- Holds 500 ml of dust beside a 63 ml filter box that hangs from its lid. The owner must see the dirt.
- Datum: rear face of the robot's inlet plate, its middle, and the tops of two rails; in mm.
- Inlet mouth: 83 wide, 3.7 to 19.7 high. Foam round it is to be pressed to about 2.6.
- Rails: 2 wide, 70 each side of the middle; the bin slides forward onto them.
- Side walls: 98 from the middle, widening to 119 from 37 behind the plate.
- Lid underside: 37.5 high, snapped on at the sides by two hooks, 114.5 from the middle and 66 back, which catch 25.5 high. The filter's spout passes the front wall from −5.6 to 65.6 across, above 26.6.
- The water tank's front is 93 back. Its hooks carry the bin in slots 3 deep, 112.2 to 116.8 each side, open upward, with floors 1.2 high.
- Pushed back with up to 19 N.
- A sprung latch, 10 wide, in the middle and 120 back, rises 0.8 above the rails' tops and slopes down to the rear, below the bin's underside. The bin passes over it.
- 150,000 a year.

The space is wide and low, so the bin fills it in plan: 195 mm wide in front, 227 mm behind, 90.5 mm long and 38.7 mm high. With 2.4 mm walls that leaves about 575 ml beside the filter box. Clear ABS shows the dirt and survives drops.

The inlet is 80 x 12 mm, inside the foam's frame. A notch in the front wall's top edge takes the filter's spout; its sides lean 3 degrees, because the mould shuts along them.

Grooves under the floor, 2.4 mm wide and 1.2 mm deep, run on the rails. They flare to 46 mm at the front, so the drawer finds the rails unseen. Tabs 2.2 mm thick at the rear corners drop into the tank's hooks, so the bin lifts straight out for emptying. The corners have a 12 mm radius, which leaves the hooks room. Two ribs on the sides catch the lid, and chamfers under the front and rear edges let a latch ride past.

The part in CadQuery (millimetres):

```python
"""Dust bin, in the robot's frame: x to its right, y forward, z up. The inlet plate's rear face is at y = -6, and the rails' tops are at z = 20.8.
The bin is drawn 0.35 mm ahead of where the push seats it."""

import cadquery as cq

DRAFT = 0.6
SHUT_OFF = 3  # the lean of an edge along which the halves of a mould shut on each other
THICK = 2.4
THIN = 1.6
GAP = 0.3  # seam between two covers
SKIRT_TOP = 19.3
SIDE_Z0 = SKIRT_TOP + GAP
RAIL_X = 70
RAIL_END_Y = -144
RAIL_TOP = 20.8
DUCT_X0 = -5.6
DUCT_X1 = 65.6
BIN_Y0, BIN_STEP_Y, BIN_Y1, BIN_X, BIN_WIDE_X, BIN_CORNER, LID_Z = -8, -43.7, -98.5, 97.5, 113.5, 12, 58.3
BIN_INLET = (-40, 40, 25.5, 37.5)
BIN_TAB_Y = -72
LID_CATCH_Z = 46.3
FUNNEL_W = 22
FUNNEL_L = 46
OUTLET_Z = 49
CATCH_X = 6
TANK_FLOOR = SIDE_Z0 + THICK
FILTER_Y0 = BIN_Y0 - THICK - GAP


def rect(x0, x1, y0, y1):
    return cq.Sketch().push([((x0 + x1) / 2, (y0 + y1) / 2)]).rect(abs(x1 - x0), abs(y1 - y0)).reset()


def drafted(sketch, z0, z1, angle=DRAFT):
    """An extrusion that has the sketch's size at z0 and narrows toward z1 by the draft."""
    return cq.Workplane("XY", origin=(0, 0, z0)).placeSketch(sketch).extrude(z1 - z0, taper=angle)


def bin_block(z1, by=0):
    """The bin's outline, grown by an amount, drafted from the lid down to z1: a narrow front and a wide rear."""
    x, wide_x = BIN_X + by, BIN_WIDE_X + by
    front = rect(-x, x, BIN_TAB_Y, BIN_Y0 + by).vertices(">Y").fillet(6 + by).reset()
    rear = (
        rect(-wide_x, wide_x, BIN_Y1 - by, BIN_STEP_Y + by)
        .vertices("<Y")
        .fillet(BIN_CORNER + by)  # the tank's hooks reach round these
        .reset()
        .vertices(">Y")
        .fillet(4 + by)
        .reset()
    )
    return drafted(rear, LID_Z, z1).union(drafted(front, LID_Z, z1))


def rail_grooves(mouth_y, flare, length):
    """Bin and tank run on the chassis's rails in these. Their mouths flare, and find the rails."""
    half = [(1.2, RAIL_END_Y - 0.5), (1.2, mouth_y - length), (1.2 + flare, mouth_y), (1.2 + flare, mouth_y + 8)]
    groove = (
        cq.Workplane("XY", origin=(0, 0, SIDE_Z0))
        .polyline(half + [(-x, y) for x, y in half[::-1]])
        .close()
        .extrude(RAIL_TOP - SIDE_Z0)
    )
    return groove.translate((-RAIL_X, 0, 0)).union(groove.translate((RAIL_X, 0, 0)))


def outlet_notch(by=0.2):
    """The notch in the bin's front wall, in which the filter's spout lies. Its sides lean, as the mould shuts along them."""
    return drafted(rect(DUCT_X0 - by, DUCT_X1 + by, FILTER_Y0 - 3, BIN_Y0 + 1), LID_Z, OUTLET_Z - THIN, angle=SHUT_OFF)


dust_bin = bin_block(SIDE_Z0)
for side in (1, -1):
    hook = rect(side * (BIN_WIDE_X - BIN_CORNER - 1), side * (BIN_WIDE_X + 2.9), BIN_Y1, BIN_Y1 + 2.2)
    dust_bin = dust_bin.union(drafted(hook, LID_Z, TANK_FLOOR))  # the tank hooks round these
    catch = rect(side * (BIN_WIDE_X - 1), side * (BIN_WIDE_X + 0.9), BIN_TAB_Y - 6, BIN_TAB_Y + 6)
    dust_bin = dust_bin.union(drafted(catch, LID_Z, LID_CATCH_Z))  # catches of the lid

pocket = bin_block(TANK_FLOOR, -THICK).faces("<Z").edges().fillet(THICK / 2)
dust_bin = dust_bin.cut(pocket).cut(outlet_notch())
dust_bin = dust_bin.cut(rail_grooves(BIN_Y0, FUNNEL_W, FUNNEL_L))

for y, way in ((BIN_Y0, -1), (BIN_Y1, 1)):  # the latch rides over these chamfers
    chamfer = (
        cq.Workplane("YZ")
        .polyline([(y, SIDE_Z0), (y + way * 2, SIDE_Z0), (y, SIDE_Z0 + 1.2)])
        .close()
        .extrude(CATCH_X + 4, both=True)
    )
    dust_bin = dust_bin.cut(chamfer)

x0, x1, z0, z1 = BIN_INLET
inlet = (
    cq.Workplane("XZ", origin=((x0 + x1) / 2, BIN_Y0 + 1, (z0 + z1) / 2))
    .rect(x1 - x0, z1 - z0)
    .extrude(THICK + 1.6)
    .edges("|Y")
    .fillet(3)
)
result = dust_bin.cut(inlet)
```
